Two folding blades are held between this hub and a flat cover plate above it. Datum: centre of the hub's lower face; x toward one blade, z up.

- Below: the motor, with four M4 threads on a 30 mm circle at 45 degrees to x, and a 17.95 mm round head standing 2.5 mm proud.
- Blade pivots: upright at x = ±36. Each is a hardened sleeve, 12 mm outside and 16 mm long, that enters the cover plate by 1.4 mm. An M6 bolt from above passes it.
- Blade roots: 41 mm round, 11.4 mm thick, with a 0.5 mm washer on each face and 0.8 mm for a wave washer. They swing 94 degrees each way.

Each blade pulls outward with 3.8 kN; the rotor lifts 220 N and takes 8 N·m. Mud and rain. We need 300 a year.

The blades pull against each other, so the hub is a straight tension bar with the cover plate as its twin. Each takes half of 3.8 kN. Across the 18 mm bore, the 10 mm base alone keeps 16 x 10 mm, so 1.9 kN gives 12 MPa.

The hard spot is the pivot's seat, 12.02 mm wide and 1.4 mm deep: 1,900 / (12 x 1.4) = 113 MPa of bearing pressure. That calls for 7075. The seat takes the pull, and the tapped M6 hole beneath only clamps.

A central tower 13.2 mm high sets the blade gap: 11.4 + 2 x 0.5 + 0.8. It is 29 mm long, which leaves 1 mm to the swinging roots. Four 4.5 mm holes run through it, so long screws clamp plate, hub and motor together.

The bar is 92 x 34 mm and narrows toward the pivots. It is milled from plate in two set-ups, and its bore is reamed for centring.

CAD program (CadQuery, mm):

```python
"""Propeller hub."""

import cadquery as cq

CLEAR = {3: 3.4, 4: 4.5, 5: 5.5, 6: 6.6}
SHAFT_HEAD_D = 18
HUB_SCREW_CIRCLE = 30
HUB_T = 10
HUB_L = 92
HUB_W = 34
HUB_TOWER_L = 29
PIVOT_X = 36
BLADE_EYE_T = 11.4
BLADE_WASHER = (12.2, 30, 0.5)
BLADE_SPRING_GAP = 0.8
PIVOT_SEAT_D = 12.02
PIVOT_SEAT_DEPTH = 1.4
HUB_TOWER_H = BLADE_EYE_T + 2 * BLADE_WASHER[2] + BLADE_SPRING_GAP


def hub_plate():
    """A bar with its corners cut back toward the blades' pivots."""
    x, y = HUB_L / 2, HUB_W / 2
    return (
        cq.Workplane("XY")
        .polyline([(-x, -9), (-18, -y), (18, -y), (x, -9), (x, 9), (18, y), (-18, y), (-x, 9)])
        .close()
        .extrude(HUB_T)
        .edges("|Z")
        .fillet(6)
    )


hub = (
    hub_plate()
    .faces(">Z")
    .workplane(origin=(0, 0, 0))
    .rarray(2 * PIVOT_X, 1, 2, 1)
    .cboreHole(6, PIVOT_SEAT_D, PIVOT_SEAT_DEPTH)  # tapped M6
    .faces(">Z")
    .workplane(origin=(0, 0, 0))
    .rect(HUB_TOWER_L, HUB_W)
    .extrude(HUB_TOWER_H)
    .faces(">Z")
    .workplane(origin=(0, 0, 0))
    .hole(SHAFT_HEAD_D)
    .faces(">Z")
    .workplane(origin=(0, 0, 0))
    .polarArray(HUB_SCREW_CIRCLE / 2, 45, 360, 4)
    .hole(CLEAR[4])
)

result = hub
```
